- The bridge joins the tops of two rack walls, sets their distance and carries two folding handles.
- Datum: x and y from its middle, z from a plane 10 mm below the rack's top.
- Walls: inner faces at x ±132. Each offers M4 screws at y ±28 and 3 mm dowels at y ±36, all at z 4.5.
- Handles: 8 thick, legs 8 wide at y ±45.5, on 3 mm spring pins 24 long at x ±30, z 6. Grips lie 45 to 60 outward of the pins.
- Folded, handles may not stand above z 10, and a fingertip must get under the grip. Raised, they meet at 117 degrees and need a stop just beyond.
- Room: a cover lies at z −11; another rack may stand on top.
- Load: 105 N upward on each handle.
- Worn pins must be replaceable. Washed in water.
- Yearly need: 1,000.

A flat bar 264 × 114 × 10 mm gives the length between the walls and the full depth available for sinking the handles. It is milled in 6063-T6, because every recess opens up or down, and anodised.

Leg slots are 9 mm wide. Between the heels a land is left at z 7; a raised leg comes to rest on it at 120 degrees. Outward of it the slots go down to a 1.5 mm floor. Grip pockets 30 mm long have a floor at z 2, where the 8 mm handle lies flush with finger room beside it. But with a closed floor no fingertip would get under the grip: it lies on that floor, and over the channel it would have only 0.5 mm below it. So the floor under each grip is cut through, 30 mm wide at the middle and from 60 to 95 mm out along x. A fingertip goes down through the 15 mm beside the grip and finds 13 mm between grip and cover.

The pockets make the weakest section. At their inner edge the moment is 105 × 67 = 7,040 N·mm, carried mainly by two 7 mm outer ribs: about 22 MPa, of which the openings under the grips add about 1 MPa. The central channel, 40 mm wide, saves about 0.19 kg.

The pins press in from both long edges and are held on each side of the leg. Holes of 8 mm from below reach their tips, to lever them out and drain their bores. They don't drain the recesses on top, which the walls close at both ends: below the pins' bores, at z 4.5, the channel alone would keep 40 × 264 × 3 mm, or about 32 ml of wash water. The openings under the grips empty the channel, and the pockets run off into it. The leg slots lie 0.5 mm deeper than the pockets and would still keep about 2 ml, so they have four 5 mm holes through their floors, at x ±110, y ±45.5.

CAD program (CadQuery, mm):

```python
"""Bridge."""

from math import cos, radians, sin
import cadquery as cq

WIDTH = 288
WALL = 12
INSIDE = WIDTH / 2 - WALL
LEFT, RIGHT = -1, 1
TAP_DRILL = {3: 2.5, 4: 3.3}
END_THREAD, END_DRILLED = {3: 7, 4: 10}, {3: 9, 4: 12.5}  # by thread size: depth of the full thread, and of the tap drill
DOWEL_SLIP = 3.05
DOWEL_DEPTH = 6
BRIDGE_W, BRIDGE_T, BRIDGE_FLOOR, BRIDGE_EDGE = 114, 10, 1.5, 1
CHANNEL_W, LEG_SLOT_W, LEG_Y = 40, 9, 45.5
LAND_Z, LAND_R = 7, 1.6  # a land in each leg slot, between the heels, stops the raised handles
BRIDGE_SLOTS = ((-LEG_Y, LEG_SLOT_W, LAND_Z), (0, CHANNEL_W, BRIDGE_FLOOR), (LEG_Y, LEG_SLOT_W, LAND_Z))
GRIP_POCKET_X, GRIP_POCKET_W = 80, 30
OPENING_X, OPENING_L, OPENING_W, OPENING_R = 77.5, 35, 30, 5  # lets a fingertip under the folded grip, and drains the channel
BRIDGE_SCREWS, BRIDGE_DOWELS, BRIDGE_SCREW_Z = (-28, 28), (-36, 36), 4.5
PIVOT_X = 30
PIVOT_D = 3
PIVOT_DEPTH = 25
PRY_D, PRY_DEPTH = 8, 8  # holes from below at the pins' tips, to lever them out and to drain them
PRY_HOLES = [(x, end * (BRIDGE_W / 2 - PIVOT_DEPTH)) for x in (-PIVOT_X, PIVOT_X) for end in (-1, 1)]
DRAIN_D, DRAIN_X = 5, 110  # holes through the leg slots' floors, clear of the folded handles
DRAIN_HOLES = [(x, y) for x in (-DRAIN_X, DRAIN_X) for y in (-LEG_Y, LEG_Y)]
HANDLE_T = 8
PIVOT_Z = BRIDGE_T - HANDLE_T / 2
HANDLE_OVER = 120
LAND_X = PIVOT_X - (HANDLE_T / 2 - (LAND_Z - PIVOT_Z) * cos(radians(HANDLE_OVER))) / sin(radians(HANDLE_OVER))
STANDING = (True, True, False)


def bore(part, plane, points, d, depth):
    """Cuts holes in the part, from the points on the plane."""
    return part.copyWorkplane(plane).pushPoints(points).circle(d / 2).cutBlind(depth)


def end_holes(part, size, screws, dowels, z):
    """Threads and dowel holes in both ends of a cross member."""
    for side in (LEFT, RIGHT):
        plane = cq.Workplane("YZ", origin=(side * INSIDE, 0, 0))
        threads = [(y, z) for y in screws]
        part = bore(part, plane, threads, size, -side * END_THREAD[size])
        part = bore(part, plane, threads, TAP_DRILL[size], -side * END_DRILLED[size])
        part = bore(part, plane, [(y, z) for y in dowels], DOWEL_SLIP, -side * DOWEL_DEPTH)
    return part


def leg_pockets(length=INSIDE):
    return (
        cq.Workplane("XY", origin=(0, 0, BRIDGE_FLOOR))
        .rarray(2 * LAND_X + length, 2 * LEG_Y, 2, 2)
        .box(length, LEG_SLOT_W, LAND_Z - BRIDGE_FLOOR, centered=STANDING)
        .edges("|Z")
        .fillet(LAND_R)
    )


bridge = cq.Workplane("XY").box(2 * INSIDE, BRIDGE_W, BRIDGE_T, centered=STANDING)
for y, width, floor in BRIDGE_SLOTS:
    bridge = bridge.cut(
        cq.Workplane("XY", origin=(0, y, floor)).box(2 * INSIDE, width, BRIDGE_T, centered=STANDING)
    )
bridge = bridge.faces(">Z").edges("|X").chamfer(BRIDGE_EDGE)
bridge = bridge.cut(leg_pockets())
bridge = bridge.cut(
    cq.Workplane("XY", origin=(0, 0, BRIDGE_T - HANDLE_T))
    .pushPoints([(-GRIP_POCKET_X, 0), (GRIP_POCKET_X, 0)])
    .box(GRIP_POCKET_W, 2 * LEG_Y, HANDLE_T, centered=STANDING)
)
bridge = bridge.cut(
    cq.Workplane("XY")
    .pushPoints([(-OPENING_X, 0), (OPENING_X, 0)])
    .box(OPENING_L, OPENING_W, BRIDGE_T, centered=STANDING)
    .edges("|Z")
    .fillet(OPENING_R)
)
for end in (-1, 1):
    side_plane = cq.Workplane("XZ", origin=(0, end * BRIDGE_W / 2, 0))
    bridge = bore(bridge, side_plane, [(-PIVOT_X, PIVOT_Z), (PIVOT_X, PIVOT_Z)], PIVOT_D, end * PIVOT_DEPTH)
bridge = bore(bridge, cq.Workplane("XY"), PRY_HOLES, PRY_D, PRY_DEPTH)
bridge = bore(bridge, cq.Workplane("XY"), DRAIN_HOLES, DRAIN_D, BRIDGE_T)
bridge = end_holes(bridge, 4, BRIDGE_SCREWS, BRIDGE_DOWELS, BRIDGE_SCREW_Z)

result = bridge
```
